- On a toy bulldozer's front axle, one of these on each side pushes the scoop to and fro, by at least 1.5 mm a turn after play. The two must work in step, and one design fits both sides.
- Distances run outward along the axle from the toy's middle plane.
  - Gear hub: 4.2 mm thick, ends at 4.9 mm. A notch in its end is 1.4 mm wide, 1.2 deep and open to one side. Leave 0.4 mm at the hub's end for a gate stub.
  - Gearbox wall: 5.4 to 6.7 mm, with a 5 mm opening round the axle
  - Scoop's fork: from 12.4 mm, with an upright slot 5.9 mm wide. From 15.2 mm a shelf runs close under the bare axle.
- Axle: 2 mm wire, knurled to 2.1 mm over the crests as far as 7 mm, and again over the last 6 mm at each end, which the part passes on its way in. It has 0.25 mm of end play each way, and the scoop has 0.2 mm to each side.
- 278 rpm, 0.1 N at the fork, no grease.
- Yearly: 200,000.

A round lobe in an upright slot turns the axle's rotation into a plain slide, with no link or pin. The lobe is 5.5 mm across and stands 1 mm off the axis: a stroke of 2 mm, or 1.6 mm after the slot's 0.4 mm of play. At the thin side 0.77 mm of wall remains. A throw of 1.5 mm would leave 0.27 mm.

The lobe runs from 7.3 to 14.6 mm, so it covers 2.2 mm of the fork and stops 0.6 mm before the shelf. A 4.2 mm neck passes through the gearbox wall with 0.4 mm all round. From its end a single dog, 1.3 mm wide, enters the gear's notch. It carries the torque and sets the phase.

The bore is 1.97 mm, and the end of the middle knurl bites 1.4 mm into it, which keeps the part home. The knurl at the axle's end scores the bore on the way in and may weaken that hold. Should the part creep outward, the fork's shelf stops it after 0.6 mm, with 0.6 mm of the dog still in the notch. If the end play and the scoop's side play add to that, it moves 1.05 mm and only 0.15 mm of the dog is left, all of it within the 0.3 mm chamfer at its tip. The shelf alone can't be trusted to keep the two in step, so run the first axles and measure whether the part stays home. Round the dog the bore opens to 2.27 mm, clear of the knurl.

Acetal slides dry on the fork. The mould parts at the lobe's shoulder and needs no slide.

The part in CadQuery (millimetres):

```python
"""Eccentric."""

import math
import cadquery as cq

DRAFT = 1
LEAD_IN = 0.3
STUB_ROOM = 0.4  # left free for a gate's stub
AXLE_D = 2
AXLE_GRIP = 0.03
GEAR_HUB_D = 4.2
GEAR_HUB_L = 9.8
LOBE_D, LOBE_Y = 5.5, (7.3, 14.6)  # the two long sleeves of the front axle lie in the scoop's forks
THROW = 1  # they are bored so far off centre
DOG_W = 1.3
DOG_DEEP = 1.2


def turned(*points):
    """A profile (radius, z) revolved about z."""
    return cq.Workplane("XZ").polyline(points).close().revolve(360, (0, 0), (0, 1))


def make_eccentric():
    """z = 0 at the shoulder; the lobe lies toward +x. The neck reaches through the gearbox's wall, and its dog stops in the gear's notch."""
    length, hub, bore = LOBE_Y[1] - LOBE_Y[0], GEAR_HUB_L / 2 - LOBE_Y[0], (AXLE_D - AXLE_GRIP) / 2
    neck, tip = hub + STUB_ROOM, hub - DOG_DEEP

    lobe = (
        cq.Workplane("XY")
        .center(THROW, 0)
        .circle(LOBE_D / 2)
        .extrude(length)
        .faces(">Z")
        .edges()
        .chamfer(LEAD_IN / 2)
    )

    # neck and dog
    tip_r = GEAR_HUB_D / 2 - abs(tip) * math.tan(math.radians(DRAFT))
    lug = (
        cq.Workplane("XY", origin=(0, 0, tip))
        .box(GEAR_HUB_D, DOG_W, neck - tip, centered=(False, True, False))
        .faces("<Z")
        .edges("|X")
        .chamfer(LEAD_IN)
        .union(cq.Workplane("XY").circle(LOBE_D / 2).extrude(neck))
    )
    shank = turned((0, 0), (GEAR_HUB_D / 2, 0), (tip_r, tip), (0, tip)).intersect(lug)

    hole = turned(
        (0, length),
        (bore, length),
        (bore, neck + LEAD_IN),
        (bore + LEAD_IN / 2, neck),
        (bore + LEAD_IN / 2, tip),
        (0, tip),
    )
    return lobe.union(shank).cut(hole)


result = make_eccentric()
```
